Design the shaft of a 3000 rpm servo motor, 5,000 a year, that carries 10 Nm peak, 400 N across the middle of its output end and 100 N inward. Ahead of the flange face, the datum, customers need 14 k6 × 30 with an M5 centre hole and a 5 × 5 × 20 key; behind it come a 17 mm seal at 1.8 to 5.8, a 17 × 12 bearing from 9, a loose 4 mm plate of 25.5 mm bore to be trapped behind that bearing, a 25 mm bore magnet sleeve from 50 to 170 with a 6 mm balance ring at each end, and a 12 × 10 bearing from 182. Feedback parts follow: a 9 mm bore hub from 204 to 215, clocked to the key by a 2 mm pin and held by an M8 × 1 nut 8 high, then a 6 mm bore coupling starting at 229.5.

Every seat is round and on one axis, so the shaft is turned from C45 bar and the bearing, sleeve and output seats are ground. Diameters fall from a 29 mm collar toward both ends, so each part slides on from its own side.

The weakest place is the keyway, which leaves an 11 mm round: 10 Nm gives 38 MPa of shear. At the 13.4 mm undercut, 400 N × 15 mm gives 25 MPa of bending. Both are low for C45.

The collar stops the front balance ring and traps the loose plate with 1 mm of float. The sleeve seat is 25.04 mm for a shrink fit. Between its ends the shaft is waisted to 19 mm, which saves 0.12 kg. A circlip groove ahead of the front bearing takes the inward thrust.

The pin hole is on the keyway's side, so feedback and key share one angle. The coupling stops against the end of the M8 thread.

The model, in build123d:

```python
"""Shaft."""

import math
from build123d import *

PITCH = {2.5: 0.45, 3: 0.5, 4: 0.7, 5: 0.8}
DRILL_POINT = 140
LEAD_IN = 0.5
FRONT_BEARING = (17, 40, 12)
REAR_BEARING = (12, 32, 10)
X_FRONT_BEARING = -9
X_REAR_BEARING = -182
X_RETAINER = X_FRONT_BEARING - FRONT_BEARING[2]
RETAINER_THICK = 4
RETAINER_FLOAT = 1
CLIP_GROOVE_D = 16.2
CLIP_GROOVE_WIDTH = 1.1
SHEET, SHEETS = 0.5, 240  # the stator's steel sheets; their stack is as long as the magnet sleeve
STACK = SHEET * SHEETS
X_STACK = -50
X_STACK_END = X_STACK - STACK
SHAFT_D, SHAFT_OUT = 14, 30
UNDERCUT, UNDERCUT_WIDTH = 0.3, 2  # DIN 509, at the shoulder
END_THREAD, END_THREAD_DEPTH, END_DRILL_DEPTH, END_SINK_D = 5, 12.5, 17, 7
KEY_SIZE, KEY_LENGTH, X_KEY, KEYWAY_DEPTH = 5, 20, 13, 3
SEAT_D, SEAT_LENGTH, WAIST_D, COLLAR_D = 25, 23, 19, 29
FRONT_SHOULDER_D, REAR_SHOULDER_D, NECK_D = 24, 16, 11.6
TAIL_CENTRE_D = 2.5
BEARING_GRIP = 0.01
SEAT_GRIP = 0.04
SLIDE_FIT = 0.02
RING_THICK = 6
X_HUB = -204
HUB_BORE = 9
HUB_PIN_D = 2
HUB_PIN_DEPTH = 4.8
HUB_PIN_Z = -2
HUB_PIN = (0, -HUB_BORE / 2, X_HUB + HUB_PIN_Z)
NUT_THREAD = 8
RELIEF_D = 6.5
X_RELIEF = -211.5
X_THREAD = -214
X_STUB = -229.5
X_TAIL = -236
THREAD_LEAD, STUB_UNDERCUT_WIDTH = 0.6, 1  # the coupling stops on the end of the thread
STUB_D = 6
DOWN = (Align.CENTER, Align.CENTER, Align.MAX)


def outline(points, plane=Plane.XY):
    """A polygon with its rounded corners."""
    clockwise = sum(a[0] * b[1] - b[0] * a[1] for a, b in zip(points, [*points[1:], points[0]])) < 0
    with BuildSketch(plane) as sketch:
        Polygon(*[p[:2] for p in (points[::-1] if clockwise else points)], align=None)
        for x, y, *radius in points:
            if radius:
                fillet(sketch.vertices().sort_by_distance((x, y, 0))[0], radius[0])
    return sketch.sketch


def section(points):
    """Half of a round piece, to revolve about z."""
    return outline(points, Plane.XZ)


def blind_hole(d, depth, thread=0, thread_depth=0):
    """A drilled hole along -z with the drill's point, and its thread."""
    point = d / 2 / math.tan(math.radians(DRILL_POINT / 2))
    mouth = [(thread / 2, 0), (thread / 2, -thread_depth), (d / 2, -thread_depth)] if thread else [(d / 2, 0)]
    with BuildPart() as hole:
        revolve(section([(0, 0), *mouth, (d / 2, -depth), (0, -depth - point)]), Axis.Z)
    return hole.part


def tapped_hole(thread, thread_depth, depth):
    return blind_hole(thread - PITCH[thread], depth, thread, thread_depth)


X_COLLAR_FACE, X_COLLAR = X_RETAINER - RETAINER_THICK - RETAINER_FLOAT, X_STACK + RING_THICK
X_SEAT_END = X_STACK_END - RING_THICK
X_NECK = X_REAR_BEARING - REAR_BEARING[2] - 0.5
FRONT_JOURNAL_D, REAR_JOURNAL_D = FRONT_BEARING[0] + BEARING_GRIP, REAR_BEARING[0] + BEARING_GRIP
WAIST_RAMP = 9


def shaft_steps(stock=0):
    """The shaft from each of its ends to the collar, as (diameter, from, to, lead-in); stock is left on the seats that are ground."""
    seat, lead = SEAT_D + SEAT_GRIP + stock, LEAD_IN + stock / 2
    front = [(SHAFT_D + stock, SHAFT_OUT, 0, lead), (FRONT_JOURNAL_D + stock, 0, X_RETAINER, lead),
             (FRONT_SHOULDER_D, X_RETAINER, X_COLLAR_FACE, 0.3), (COLLAR_D, X_COLLAR_FACE, X_COLLAR, 0.3)]
    rear = [(STUB_D - SLIDE_FIT, X_TAIL, X_STUB, 0.4), (NUT_THREAD, X_STUB, X_RELIEF, THREAD_LEAD), (HUB_BORE - SLIDE_FIT, X_RELIEF, X_HUB, LEAD_IN),
            (NECK_D, X_HUB, X_NECK, 0.2), (REAR_JOURNAL_D + stock, X_NECK, X_REAR_BEARING, 0.2 + stock / 2),
            (REAR_SHOULDER_D, X_REAR_BEARING, X_SEAT_END, 0.3), (seat, X_SEAT_END, X_COLLAR, lead)]
    return front, rear


def stepped(steps):
    contour = []
    for d, start, end, lead in steps:
        if not contour or d / 2 - lead > contour[-1][0] + 0.05:
            contour.append((d / 2 - lead, start))
        contour += [(d / 2, start + math.copysign(lead, end - start)), (d / 2, end)]
    return contour


WAIST = [(SEAT_D / 2 + 0.5, X_SEAT_END + SEAT_LENGTH), (WAIST_D / 2, X_SEAT_END + SEAT_LENGTH + WAIST_RAMP),
         (WAIST_D / 2, X_COLLAR - SEAT_LENGTH - WAIST_RAMP), (SEAT_D / 2 + 0.5, X_COLLAR - SEAT_LENGTH)]

front, rear = shaft_steps()
ring = lambda d, start, end: section([(d / 2, start), (COLLAR_D / 2, start), (COLLAR_D / 2, end), (d / 2, end)])
with BuildPart() as shaft:
    revolve(section([(0, SHAFT_OUT), *stepped(front), *stepped(rear)[::-1], (0, X_TAIL)]), Axis.Z)
    revolve(ring(SHAFT_D - 2 * UNDERCUT, 0, UNDERCUT_WIDTH), Axis.Z, mode=Mode.SUBTRACT)
    # relief between the sleeve's two seats, circlip groove, thread relief and the stub's undercut
    revolve(section(WAIST), Axis.Z, mode=Mode.SUBTRACT)
    revolve(ring(CLIP_GROOVE_D, X_FRONT_BEARING, X_FRONT_BEARING + CLIP_GROOVE_WIDTH), Axis.Z, mode=Mode.SUBTRACT)
    revolve(ring(RELIEF_D, X_RELIEF, X_THREAD), Axis.Z, mode=Mode.SUBTRACT)
    revolve(ring(STUB_D - 2 * UNDERCUT, X_STUB, X_STUB - STUB_UNDERCUT_WIDTH), Axis.Z, mode=Mode.SUBTRACT)
    with Locations((0, 0, SHAFT_OUT)):
        add(tapped_hole(END_THREAD, END_THREAD_DEPTH, END_DRILL_DEPTH), mode=Mode.SUBTRACT)
        Cone(0, END_SINK_D / 2, END_SINK_D / 2 / math.tan(math.radians(30)), align=DOWN, mode=Mode.SUBTRACT)
    with Locations(Location((0, 0, X_TAIL), (180, 0, 0))):
        Cone(0, TAIL_CENTRE_D / 2, TAIL_CENTRE_D / 2 / math.tan(math.radians(30)), align=DOWN, mode=Mode.SUBTRACT)
    with BuildSketch(Plane.XZ.offset(SHAFT_D / 2 - KEYWAY_DEPTH)):
        with Locations((0, X_KEY)):
            SlotOverall(KEY_LENGTH, KEY_SIZE, rotation=90)
    extrude(amount=KEY_SIZE, mode=Mode.SUBTRACT)
    with Locations(Location(HUB_PIN, (90, 0, 0))):
        add(blind_hole(HUB_PIN_D, HUB_PIN_DEPTH), mode=Mode.SUBTRACT)

result = shaft.part
```
